A spraying drone's electronics bay lies between two horizontal plates. This wall closes one long side against spray and wash water. Measure from the middle of its outer face.

- The plates are 3 mm thick and 52 mm apart.
- Each has two slots for the wall, 19.4 × 2.2 mm with round ends, centred 70 mm to either side and 1 mm inside the outer face. Nothing may stand above the plates, since a gasket lies there.
- Arm clamps at both ends leave 252 mm of length at the inner face. Sponge cords of 5 mm seal these corners from inside.
- The plate joints are bedded in silicone.
- A stick-on cable tie mount, 19 mm square, holds a 6 mm hose on the inner face. There is no other load.
- 400 are needed a year.

With only a hose to hold, the wall can be thin. I rout it from 2 mm phenolic laminate, which goes into the 2.2 mm slots with room for silicone.

It is 52 mm high, so its shoulders rest on both plates, and 251.5 mm long, just short of the arm clamps. The cords close what gap remains.

Two tabs on each long edge locate it without screws. They are 14 mm wide with 1.5 mm radii at the root, where a router can't leave a sharp inside corner. That makes 17 mm at the root, and the straight part of the slot is 17.2 mm. The tabs are 2.8 mm high and end 0.2 mm below the plate's outer face, out of the gasket's way. The wall is symmetrical, so it fits either side and either way up.

The model, in FreeCAD:

```python
"""Side wall."""

import FreeCAD as App
import Part
from FreeCAD import Vector

PLATE_GAP = 52
WALL_T = 2
SIDE_WALL_L = 251.5
TAB_W = 14
TAB_H = 2.8
TAB_R = 1.5
TAB_AT = 70


def wall(length):
    plate = Part.makeBox(length, PLATE_GAP, WALL_T, Vector(-length / 2, -PLATE_GAP / 2, -WALL_T))
    tabs = [
        Part.makeBox(TAB_W, PLATE_GAP + 2 * TAB_H, WALL_T, Vector(x - TAB_W / 2, -PLATE_GAP / 2 - TAB_H, -WALL_T))
        for x in (-TAB_AT, TAB_AT)
    ]
    part = plate.multiFuse(tabs).removeSplitter()
    corners = [
        e for e in part.Edges
        if e.BoundBox.ZLength > WALL_T / 2
        and abs(e.CenterOfMass.y) < PLATE_GAP / 2 + 1
        and abs(e.CenterOfMass.x) < length / 2 - 1
    ]
    return part.makeFillet(TAB_R, corners)


result = wall(SIDE_WALL_L)
Part.show(result)
```
